- Backbone of a 26 kg walk-behind lawn edger; 30,000 a year.
- Datum: left rear axle bolt (M10). Distances are forward/up in mm; "left" is from the mid-plane.
- Left wall: blade pivot bolt M10 at 226/17; engine bracket bolt M8 at 194/8.
- Both walls: 16 mm cross shaft, which turns, at 310/0.
- Right wall: M8 bolts at 27/42, 0/42 and -27/42 for a wheel bracket, and at 271/0 for a notch plate.
- Handle: fits between inner faces 220 mm apart; M8 bolts each side at -75/147 and -42/74. Each side brings 37 N m.
- Engine feet: M8 bolts from below, 4 and 42 mm left, at 108 and 260 forward.
- A 132 mm wheel arm on the cross shaft swings from level to straight down and slides sideways between the walls.
- The underside stays at least 70 mm above the ground; the axle is at 100 mm.
- Wet grass and grit.

Every bearing point lies on two parallel walls or the floor between them, so one channel holds them all in line without welding. It is 3 mm S355MC strip, pierced, trimmed and folded in a progressive die, then powder coated. The inside bend radius is 3 mm, which this cold-forming grade bears.

The walls are 220 mm apart inside, so the handle's ends bolt flat against them. They rise at the rear into two tall ears that take the handle bolts. The pair on each ear is 80 mm apart, so 37 N m becomes about 460 N at each bolt.

The floor's underside is 80 mm above the ground. At the front it is cut away 188 mm wide, from 280 mm ahead of the axle to the end, so that the wheel arm can swing down. The right wall is lower than the left. The upper corners of the walls are rounded.

The model, in FreeCAD:

```python
"""Frame. Forward is -y, left is +x, up is +z. The origin is on the ground in the mid-plane, 6 mm ahead of the left rear axle bolt and 100 mm below it."""

import math
import FreeCAD as App
import Part
from FreeCAD import Vector

PLATE = 3
FRAME_X, FRAME_Z = 113, 80  # outer face of a wall, underside of the floor
WALL_X = FRAME_X - PLATE
M8_HOLE = 9
M10_HOLE = 10.5
FOOT_X, FOOT_Y = (4, 42), (-102, -254)  # bolts through the floor; the front pair is clear of the lowered wheel arm
TAB_BOLT = (-188, 108)
WHEEL_D = 200
AXLE_Y, AXLE_Z = 6, WHEEL_D / 2
CLAMP_Z = 142
CLAMP_BOLTS = (AXLE_Y - 27, AXLE_Y + 27)
SHAFT_Y = -304
SHAFT_Z = AXLE_Z
SHAFT_D = 16
SHAFT_BORE = SHAFT_D + 0.3
NOTCH_BOLT = 39
PIVOT = (-220, 117)
EAR_BOLT, EAR_PITCH = (81, 247), 80
EAR_LEAN = 24


def polar(r, angle, origin=(0, 0)):
    return origin[0] + r * math.cos(math.radians(angle)), origin[1] + r * math.sin(math.radians(angle))


EAR_BOLTS = [EAR_BOLT, polar(-EAR_PITCH, 90 - EAR_LEAN, EAR_BOLT)]


def outline(*corners):
    """A face from its corners: y, z and radius."""
    points = [Vector(0, y, z) for y, z, r in corners]
    bends = []
    for i, p in enumerate(points):
        r = corners[i][2]
        if not r:
            bends.append([p])
            continue
        u = (points[i - 1] - p).normalize()
        v = (points[(i + 1) % len(points)] - p).normalize()
        half_angle = u.getAngle(v) / 2
        trim = r / math.tan(half_angle)
        middle = p + (u + v).normalize() * (r / math.sin(half_angle) - r)
        bends.append([p + u * trim, middle, p + v * trim])

    edges = []
    for i, bend in enumerate(bends):
        edges.append(Part.LineSegment(bends[i - 1][-1], bend[0]).toShape())
        if len(bend) == 3:
            edges.append(Part.Arc(*bend).toShape())
    return Part.Face(Part.Wire(edges))


def block(half_width, bottom, r):
    """A long block with its two lower edges rounded."""
    box = Part.makeBox(2 * half_width, 700, 200, Vector(-half_width, -350, bottom))
    lower = [e for e in box.Edges if e.BoundBox.YLength > 1 and e.BoundBox.ZMax < bottom + 1]
    return box.makeFillet(r, lower)


ear = [(72, FRAME_Z - 1, 0), (76, 168, 20), (103, 254, 4), (72, 269, 8), (32, 215, 40)]
nose = [(-322, 119, 10), (-322, FRAME_Z - 1, 0)]
walls = {-1: [(-94, 113, 60), (-143, 99, 80), (-208, 101, 40), (-242, 120, 12)],
         1: [(-10, 178, 40), (-216, 143, 40), (-270, 120, 40)]}
holes = {-1: [(p, M8_HOLE) for p in [(y, CLAMP_Z) for y in (*CLAMP_BOLTS, AXLE_Y)] + [(SHAFT_Y + NOTCH_BOLT, SHAFT_Z)]],
         1: [((AXLE_Y, AXLE_Z), M10_HOLE), (PIVOT, M10_HOLE), (TAB_BOLT, M8_HOLE)]}
x = FRAME_X - PLATE / 2

right, left = [
    outline(*ear, *walls[side], *nose).extrude(Vector(side * FRAME_X, 0, 0)) for side in (-1, 1)
]
blank = right.fuse(left).removeSplitter()

frame = block(FRAME_X, FRAME_Z, 2 * PLATE).cut(block(WALL_X, FRAME_Z + PLATE, PLATE)).common(blank)

cutters = []
for side in (-1, 1):
    for (y, z), d in holes[side] + [(p, M8_HOLE) for p in EAR_BOLTS] + [((SHAFT_Y, SHAFT_Z), SHAFT_BORE)]:
        cutters.append(Part.makeCylinder(d / 2, 2 * PLATE, Vector(side * x - PLATE, y, z), Vector(1, 0, 0)))

# room for the wheel arm
room_x = 2 * WALL_X - 32
room = Part.makeBox(room_x, 100, PLATE, Vector(-room_x / 2, -324 - 50, FRAME_Z))
cutters.append(room.makeFillet(8, [e for e in room.Edges if e.BoundBox.ZLength > 1]))

for foot_x in FOOT_X:
    for foot_y in FOOT_Y:
        cutters.append(Part.makeCylinder(M8_HOLE / 2, PLATE, Vector(foot_x, foot_y, FRAME_Z)))

for cutter in cutters:
    frame = frame.cut(cutter)

result = frame.removeSplitter()
Part.show(result)
```
